Needed: a translucent red trim piece for the left flank of a toy car, 200,000 a year. The stylist wants a round badge with a blade that sweeps forward over the front wheel.

All positions are x forward from the rear axle, z up from the floor and y outward from the car's middle. The leg offers a flat round seat, 24.9 across, at y 47 with its centre at x 88.7, z 29. Two holes of 2.6 go through the seat at (81.5, 32.5) and (91.5, 36.5). The front wheel is 44 across and turns about (124, 23). Its tyre reaches y 50.6 and its cap y 51.6. Nothing may stand out beyond y 62.

It takes knocks from furniture and children's hands, so no sharp points.

The blade hangs free over a turning wheel, so clearance and stiffness come first. Its back edge is at y 52.3, which is 1.7 clear of the tyre and 0.7 of the cap. The front is at y 55.3, and a small stud adds 0.3.

I mould badge and blade as one piece in tinted polycarbonate, which is translucent and survives knocks. The blade reaches about 20 beyond the badge. It is a hollow shell with a 1.5 wall, open toward the leg: its rim stiffens it, and there is no thick section to sink. Its front edges and its corners are rounded by 0.8. The rim's back edge is square, because the mould parts there, and must be kept free of flash.

The badge is 23 across, 1.5 thick, with a raised rim. Two pegs of 2.52, each 3 long, go into the leg's holes, so the piece can't turn, and are cemented there. A shallow panel, 0.35 deep, breaks up the blade's face.

CAD program (build123d, mm):

```python
"""Left ornament."""

import functools
import math
from itertools import combinations
from build123d import *

WALL = 1.5
DRAFT, SHUT_OFF = 1.0, 3.5     # degrees: on walls, and where the mould's halves close on each other
BOND = 0.08                    # play in a cemented seat
DISC, DISC_D, DISC_Y = (88.7, 29), 23, 47
DISC_PEGS = [(81.5, 32.5), (91.5, 36.5)]
BLADE = [(82.5, 31), (84.5, 33.6), (100, 29.6), (115, 24.5), (119.4, 22), (120.6, 19), (118.6, 16.4), (108, 13), (93, 11), (90, 13)]
BLADE_Y = (52.3, 55.3)


def place(way, u, v, h):
    """A point from its two coordinates across an axis and its height along it."""
    return Vector({"x": (h, u, v), "y": (u, h, v), "z": (u, v, h)}[way])


def rect(u0, u1, v0, v1, r=0):
    return [(u0, v0, r), (u1, v0, r), (u1, v1, r), (u0, v1, r)]


def inset(corners, by):
    """The outline with every side moved inward; by is one size, or one for each side."""
    n = len(corners)
    by = by if isinstance(by, list) else [by] * n
    turn = math.copysign(1, sum(corners[k - 1][0] * p[1] - p[0] * corners[k - 1][1] for k, p in enumerate(corners)))
    out = []
    for k, p in enumerate(corners):
        a = (Vector(*p[:2]) - Vector(*corners[k - 1][:2])).normalized()
        b = (Vector(*corners[(k + 1) % n][:2]) - Vector(*p[:2])).normalized()
        cross = a.X * b.Y - a.Y * b.X
        mitre = Vector(-a.Y - b.Y, a.X + b.X) * ((by[k - 1] + by[k]) / 2 / (1 + a.dot(b)))
        shift = (b * by[k - 1] - a * by[k]) / cross if abs(cross) > 0.6 else mitre
        q = Vector(*p[:2]) + shift * turn
        r = max(p[2] - by[k] * math.copysign(1, cross * turn), 0.4) if len(p) > 2 and p[2] else 0
        out.append((q.X, q.Y, r))
    return out


def outline(corners, way="z", h=0):
    """A face from corners (u, v) or (u, v, radius)."""
    points, runs = [place(way, p[0], p[1], h) for p in corners], []
    for k, p in enumerate(points):
        r = corners[k][2] if len(corners[k]) > 2 else 0
        a, b = (points[k - 1] - p).normalized(), (points[(k + 1) % len(points)] - p).normalized()
        half = math.radians(a.get_angle(b)) / 2
        runs.append((p + a * (r / math.tan(half)), p + (a + b).normalized() * (r / math.sin(half) - r),
                     p + b * (r / math.tan(half))) if r else (p, p))
    edges = []
    for k, run in enumerate(runs):
        if (run[0] - runs[k - 1][-1]).length > 1e-6:
            edges.append(Edge.make_line(runs[k - 1][-1], run[0]))
        if len(run) == 3:
            edges.append(Edge.make_three_point_arc(*run))
    return Face(Wire(edges))


def pad(corners, way, start, end, draft=DRAFT):
    """An outline extruded along an axis from start to end; it narrows toward the end by the draft."""
    along = place(way, 0, 0, end - start)
    solid = Solid.extrude(outline(corners, way, start), along)
    sides = [f for f in solid.faces() if abs(f.normal_at().dot(along.normalized())) < 0.5]
    return solid.draft(sides, Plane(place(way, 0, 0, start), z_dir=along), draft) if draft else solid


def post(at, way, start, end, d, draft=0.6):
    """A round boss, pin or hole of diameter d at its start, which narrows toward its end."""
    plane, length = Plane(place(way, *at, start), z_dir=place(way, 0, 0, end - start)), abs(end - start)
    if not draft:
        return Solid.make_cylinder(d / 2, length, plane)
    return Solid.make_cone(d / 2, d / 2 - length * math.tan(math.radians(draft)), length, plane)


def block(x0, x1, y0, y1, z0, z1):
    return Solid.make_box(abs(x1 - x0), abs(y1 - y0), abs(z1 - z0), Plane((min(x0, x1), min(y0, y1), min(z0, z1))))


def turned(profile, way="z", at=(0, 0)):
    """A profile of (radius, height) revolved about an axis."""
    wire = Wire.make_polygon([place(way, at[0] + r, at[1], h) for r, h in profile])
    return Solid.revolve(Face(wire), 360, Axis(place(way, *at, 0), place(way, 0, 0, 1)))


def level(corners, way, h):
    return [tuple(place(way, p[0], p[1], h)) for p in corners]


def facets(corners, depth=0.0, edge=1.0):
    """The faceted solid that spans the corners. At the skin its edges are rounded; with depth it is what lies that far under the skin."""
    points, planes = [tuple(p) for p in corners], []
    for a, b, c in combinations(points, 3):
        u, v = [q - p for p, q in zip(a, b)], [q - p for p, q in zip(a, c)]
        n = (u[1] * v[2] - u[2] * v[1], u[2] * v[0] - u[0] * v[2], u[0] * v[1] - u[1] * v[0])
        if (size := math.hypot(*n)) > 1e-6:
            heights = [sum(i * (q - p) for i, p, q in zip(n, a, point)) / size for point in points]
            for sign in (1, -1):
                if max(sign * h for h in heights) < 1e-4:
                    planes.append((sum(abs(h) < 0.3 for h in heights), size, Vector(*n) * (sign / size), Vector(*a)))
    kept = []
    for _, _, n, a in sorted(planes, key=lambda p: (-p[0], -p[1])):
        if all(n.get_angle(m) > 5 for m, _ in kept):
            kept.append((n, n.dot(a) - (depth or edge)))
    faces = []
    for n, d in kept:
        plane = Plane(n * d, z_dir=n)
        ring = [plane.from_local_coords((u, v)) for u, v, _ in rect(-400, 400, -400, 400)]
        for m, e in kept:
            if m is not n:
                cut = []
                for p, q in zip(ring, ring[1:] + ring[:1]):
                    hp, hq = m.dot(p) - e, m.dot(q) - e
                    cut += [p] * (hp <= 0) + ([p + (q - p) * (hp / (hp - hq))] if hp * hq < 0 else [])
                ring = cut
        ring = [p for k, p in enumerate(ring) if (p - ring[k - 1]).length > 1e-6]
        if len(ring) > 2:
            faces.append(Face(Wire.make_polygon(ring)))
    solid = Solid(Shell(faces))
    return solid if depth or not edge else solid.offset_3d([], edge, kind=Kind.ARC)


def cut(*shapes):
    add(list(shapes), mode=Mode.SUBTRACT, clean=False)


def join(*shapes):
    add(list(shapes), clean=False)


def blade(depth):
    return facets([*level(inset(BLADE, -0.3), "y", DISC_Y - 3), *level(BLADE, "y", BLADE_Y[1] - 1.6),
                   *level(inset(BLADE, 1.2), "y", BLADE_Y[1])], depth, 0.8)


def behind_blade():
    """All that lies behind the blade's rim, but for its foot on the disc."""
    return block(60, 135, 30, BLADE_Y[0], 0, 55).cut(post(DISC, "y", DISC_Y + 0.4, BLADE_Y[1], DISC_D + 0.2, -SHUT_OFF))


@functools.cache
def make_left_ornament():
    r = DISC_D / 2
    with BuildPart() as ornament:
        add(blade(0))
        cut(behind_blade())
        join(turned([(0, DISC_Y), (r, DISC_Y), (r + 0.1, DISC_Y + 0.4), (r - 0.2, DISC_Y + 2.4), (r - 1.4, DISC_Y + 2.4),
                     (r - 1.9, DISC_Y + WALL), (0, DISC_Y + WALL)], "y", DISC))
        cut(blade(WALL).cut(turned([(r - 1.2, 40), (r, 40), (r + 0.1, 56), (r - 1.5, 56)], "y", DISC)))
        # sunk panel, stud at the tip, and the pegs that go into the leg
        cut(pad([(88, 29.6, 1), (112, 22.6, 1), (112, 18, 1), (94, 14.6, 1.5)], "y", BLADE_Y[1] + 0.1, BLADE_Y[1] - 0.35, 20))
        join(*[post(at, "y", DISC_Y + 0.5, DISC_Y - 3, 2.6 - BOND, 0) for at in DISC_PEGS],
             post((116, 19.8), "y", BLADE_Y[1] - 0.5, BLADE_Y[1] + 0.3, 3.6, 10))
    return ornament.part


result = make_left_ornament()
```
